A push handle stands on two round steel posts, 16 mm in diameter, that rise toward the rear at 12.5° from a steel top deck. Each post's lower end sits in a shallow socket, held by one screw that must not be bent. Please design the second support for the post, standing on the deck.

Measure along the post from its lower end. The socket acts at 3 mm, and your support should begin at 54 mm, where the post's axis is 30.6 mm above the deck. The centre line of the handle's tube is at 262 mm where it is farthest. People may load it there with 1,000 N up or down, shared by both posts. The post is pushed through from behind at assembly. Two per machine, 1,200 a year.

The support has to turn a long lever into a plain push or pull on the deck. With its middle at 60 mm, it stands 57 mm from the socket, and the handle's 500 N acts 202 mm beyond it. The reaction is 500 × (202 + 57) / 57 = 2,270 N.

A flat plate square to the post carries that in its own plane. It is laser-cut from 12 mm S235 and welded to the deck along a 36 mm foot. Beside the hole about 200 mm² of steel remains, so the stress there is only 11 MPa. The thickness serves mainly as a long bearing for the post and a stiff foot.

The hole is 16.5 mm, which lets a coated post slide through and still stops it soon when loaded. The sides taper slightly upward and the top corners are rounded 14 mm, so nothing sharp stands on the deck.

The part in build123d (millimetres):

```python
"""Handle stay. The origin lies on the post's axis, 54 mm from the post's lower end; z runs up along the post, y away from the deck."""

import math
from build123d import *

SIDES = (1, -1)
HANDLE_Y = 103
HANDLE_Z = 1023
HANDLE_TILT = 12.5
POST_X, POST_D, POST_FROM = 200, 16, 18


def sin(a):
    return math.sin(math.radians(a))


def cos(a):
    return math.cos(math.radians(a))


def rounded_view(points, radii):
    """A polygon whose corners have these radii (0 leaves one sharp)."""
    with BuildSketch() as view:
        Polygon(*points, align=None)
        for point, radius in zip(points, radii):
            if radius:
                fillet(view.vertices().sort_by_distance((*point, 0))[0], radius)
    return view.sketch


TOP_Z, TOP_T = 1002, 6
HANDLE_PLANE = Plane((0, HANDLE_Y, HANDLE_Z), (1, 0, 0), (0, -sin(HANDLE_TILT), cos(HANDLE_TILT)))
HANDLE_POSTS = [Plane(HANDLE_PLANE.from_local_coords((s * POST_X, POST_FROM, 0)), (s, 0, 0), HANDLE_PLANE.y_dir) for s in SIDES]
HANDLE_LUG_T = 12
POST_SEAT = POST_D + 0.5
STAY_AT = 54
along = STAY_AT
foot = 18
bore = POST_SEAT

low = (HANDLE_POSTS[0].offset(along).origin.Z - TOP_Z - TOP_T) / cos(HANDLE_TILT)
with BuildPart() as plate:
    with BuildSketch():
        add(rounded_view([(-foot, -low), (foot, -low), (16, 16), (-16, 16)], (0, 0, 14, 14)))
        Circle(bore / 2, mode=Mode.SUBTRACT)
    extrude(amount=HANDLE_LUG_T)

result = plate.part
```
